Where space beside a tiny servo is tight, the user fits a one-sided lever that takes a 0.7 mm pushrod wire at a single short throw, between 4.5 and 6 mm from the axis. The servo offers a serrated output stub (24 teeth, 3.7 mm over 3.4 mm, 2 mm long) with a pilot for a 1.5 x 3.8 mm screw, head 2.7 mm across and 1.2 mm high; next to it a fixed boss, 1.9 mm across and 4.2 mm from the axis, ends 0.1 mm below the stub's foot. Stall torque is 59 mN m in both directions, in dry or damp air, for 500,000 levers a year.

A short throw means a hard pull: with the hole at 5.1 mm the wire loads the arm with 59/5.1 = 11.6 N. The lever from the hub's edge is only 2.35 mm, though, so an arm 2.9 mm wide and 0.8 mm thick sees 27 N mm over 1.12 mm3, about 24 MPa. PA6 stands that when damp. The wire bears on the hole with about 21 MPa, and 1.05 mm of material lies beyond it.

The arm reaches just 6.55 mm from the axis. It sits at the outer face of a hub 3.5 mm high and so passes over the boss. Inside the hub are a 1.8 mm serrated socket, a 0.6 mm floor that the screw clamps to the stub's end, and a 1.1 mm recess that hides nearly all of the screw's head. I mould it in one piece, gated at the back of the hub, away from the loaded arm.

The model, in FreeCAD:

```python
"""Single horn."""

import FreeCAD as App
import Part
from FreeCAD import Vector
from math import cos, pi, radians, sin, tan

DRAFT = 0.6  # degrees
EDGE_R = 0.3
SPLINE_D = 3.7
SPLINE_ROOT_D = 3.4
SPLINE_TEETH = 24
SPLINE_PRESS = 0.03  # the horns push on snugly
HORN_SOCKET_DEPTH = 1.8
HORN_FLOOR = 0.6  # under the screw's head
HORN_RECESS_D = 3
HORN_SCREW_CLEAR_D = 1.6
HORN_EDGE_R = 0.15
LINK_HOLE_D = 0.8
SINGLE_HORN, SINGLE_TIP_R, SINGLE_HOLES = (5.5, 3.5, 0.8), 1.45, [5.1]


def polar(r, angle):
    return (r * cos(angle), r * sin(angle))


def spline(z, press=0):
    """The serration of the output, shared with the horns' sockets."""
    step = 2 * pi / SPLINE_TEETH
    tooth = [(SPLINE_ROOT_D, -0.4), (SPLINE_D, -0.12), (SPLINE_D, 0.12), (SPLINE_ROOT_D, 0.4)]
    points = [Vector(*polar((d - press) / 2, (k + part) * step), z) for k in range(SPLINE_TEETH) for d, part in tooth]
    return Part.Face(Part.makePolygon(points + points[:1]))


def horn(arms, sizes, holes):
    """Arms on z = 0, the splined socket facing up."""
    hub_d, height, thick = sizes
    hub = Part.makeCone(hub_d / 2, hub_d / 2 - height * tan(radians(DRAFT)), height)
    part = hub.fuse(arms.extrude(Vector(0, 0, thick))).removeSplitter()
    part = part.makeFillet(HORN_EDGE_R, [e for e in part.Edges if e.CenterOfMass.z > height - 0.01])
    # Socket with its lead-in, recess and hole for the horn screw, link holes
    part = part.cut(spline(height, SPLINE_PRESS).extrude(Vector(0, 0, -HORN_SOCKET_DEPTH)))
    part = part.cut(Part.makeCone(SPLINE_ROOT_D / 2 - 0.1, SPLINE_D / 2 + 0.05, EDGE_R, Vector(0, 0, height - EDGE_R)))
    part = part.cut(Part.makeCylinder(HORN_RECESS_D / 2, height - HORN_SOCKET_DEPTH - HORN_FLOOR))
    part = part.cut(Part.makeCylinder(HORN_SCREW_CLEAR_D / 2, height))
    for r in holes:
        part = part.cut(Part.makeCylinder(LINK_HOLE_D / 2, height, Vector(r, 0, 0)))
    return part.removeSplitter()


# The arm starts at the hub's axis and ends in a round tip
x, r = SINGLE_HOLES[-1], SINGLE_TIP_R
arm = Part.Face(Part.Wire([
    Part.LineSegment(Vector(0, r, 0), Vector(0, -r, 0)).toShape(),
    Part.LineSegment(Vector(0, -r, 0), Vector(x, -r, 0)).toShape(),
    Part.Arc(Vector(x, -r, 0), Vector(x + r, 0, 0), Vector(x, r, 0)).toShape(),
    Part.LineSegment(Vector(x, r, 0), Vector(0, r, 0)).toShape(),
]))

result = horn(arm, SINGLE_HORN, SINGLE_HOLES)
Part.show(result)
```
